This part carries the LEDs in a picture light's tubular head and takes away their heat. Datum: the tube's axis, with the light slot in front.

- Tube: 24.2 mm bore, 672 mm long; the slot spans 80 degrees. End caps reach 6 mm into each end and shut this part in.
- LED board: 650 x 12 x 1 mm, 12 W, stuck down with thermal tape.
- Diffuser: a curved strip, 10.7 to 11.7 mm from the axis, spanning 100 degrees behind the slot. It slides in from the end.
- At mid length a clamp block, 12 mm wide, lies on the back wall. A nut, stem and bush stand on it, up to 2.5 mm behind the axis. The part slides past them and must be kept from turning by the block.
- Two 1 mm leads run along the back.
- Yearly need: 20,000.

Everything here runs the full length of the head, so one extruded section does the work: 6063-T6 aluminium, sawn to 659 mm. That leaves 1 mm of end play between the caps.

A 1 mm thick sole lies just in front of the axis, clear of the bush and with room for the leads behind it. The board sits on it between side walls 12.6 mm apart. Two curved legs, also 1 mm thick, run back along the tube with a 0.25 mm gap, and give heat a broad way into the steel. They stop 12.6 mm apart, so the clamp block keys them with 0.3 mm each side.

In front, the side walls open outward to let the light spread. They end in two rebates, open to the tube, in which the diffuser's edges lie with 0.4 mm of play to the tube's wall. No separate clips are needed, and the diffuser's edges are hidden behind those of the slot.

The part in CadQuery (millimetres):

```python
"""Reflector."""

import math

import cadquery as cq

HEAD_L = 680
TUBE_D = 25.4
CAP_T = 4
TUBE_L = HEAD_L - 2 * CAP_T
TUBE_WALL = 0.6
TUBE_BORE = TUBE_D - 2 * TUBE_WALL
CAP_SPIGOT_L = 6
PAD_W = 12
REFLECTOR_L = TUBE_L - 2 * CAP_SPIGOT_L - 1
REFLECTOR_R, REFLECTOR_T, PLAY = TUBE_BORE / 2 - 0.25, 1, 0.3
WING_Y, WING_Z, WING_KNEE = 7.3, 5, 3.3
BOARD_W = 12
BOARD_Z = 1
DIFFUSER_R, DIFFUSER_T, DIFFUSER_ANGLE = 11.2, 1, 100


def across(r, d):
    """Half chord of a circle of radius r, at distance d from its centre."""
    return math.sqrt(r**2 - d**2)


t, seat = REFLECTOR_T, BOARD_W / 2 + PLAY
leg = PAD_W / 2 + PLAY
bore_r = REFLECTOR_R - t
diag = math.sqrt(0.5)

# Groove for the diffuser: its round end, and where that leaves the wing
groove_r, groove_w = DIFFUSER_R + PLAY, DIFFUSER_T / 2 + PLAY
groove_inner = groove_r - groove_w
end = math.radians(90 - DIFFUSER_ANGLE / 2)
c, s = math.cos(end), math.sin(end)
tip = (groove_r * c + groove_w * s, groove_r * s - groove_w * c)
lip = end - math.acos((REFLECTOR_R**2 + groove_r**2 - groove_w**2) / (2 * REFLECTOR_R * groove_r))
lip_y, lip_z = REFLECTOR_R * math.cos(lip), REFLECTOR_R * math.sin(lip)

wing_end = across(REFLECTOR_R, WING_Z)
wing_mid = (wing_end + lip_y) / 2
groove_mid = (groove_inner * c + WING_Y) / 2

# One half of the section, from the middle outwards
half = (
    cq.Workplane("YZ")
    .workplane(offset=-REFLECTOR_L / 2)
    .moveTo(0, BOARD_Z - t)
    .lineTo(across(bore_r, BOARD_Z - t), BOARD_Z - t)
    # Legs lie along the tube, on either side of the clamp block
    .threePointArc((bore_r * diag, -bore_r * diag), (leg, -across(bore_r, leg)))
    .lineTo(leg, -across(REFLECTOR_R, leg))
    .threePointArc((REFLECTOR_R * diag, -REFLECTOR_R * diag), (across(REFLECTOR_R, BOARD_Z), BOARD_Z))
    # Wings, open over the board's seat and grooved for the diffuser
    .lineTo(seat + t, BOARD_Z)
    .lineTo(seat + t, WING_KNEE)
    .lineTo(WING_Y + t, WING_Z)
    .lineTo(wing_end, WING_Z)
    .threePointArc((wing_mid, across(REFLECTOR_R, wing_mid)), (lip_y, lip_z))
    .threePointArc(tip, (groove_inner * c, groove_inner * s))
    .threePointArc((groove_mid, across(groove_inner, groove_mid)), (WING_Y, across(groove_inner, WING_Y)))
    .lineTo(WING_Y, WING_Z)
    .lineTo(seat, WING_KNEE)
    .lineTo(seat, BOARD_Z)
    .lineTo(0, BOARD_Z)
    .close()
    .extrude(REFLECTOR_L)
)

# All corners but the middle and the groove's smooth run into its round end
half = half.edges("|X").edges("not(<Y or >>Z[-3])").fillet(0.3)

result = half.mirror("XZ", union=True)
```
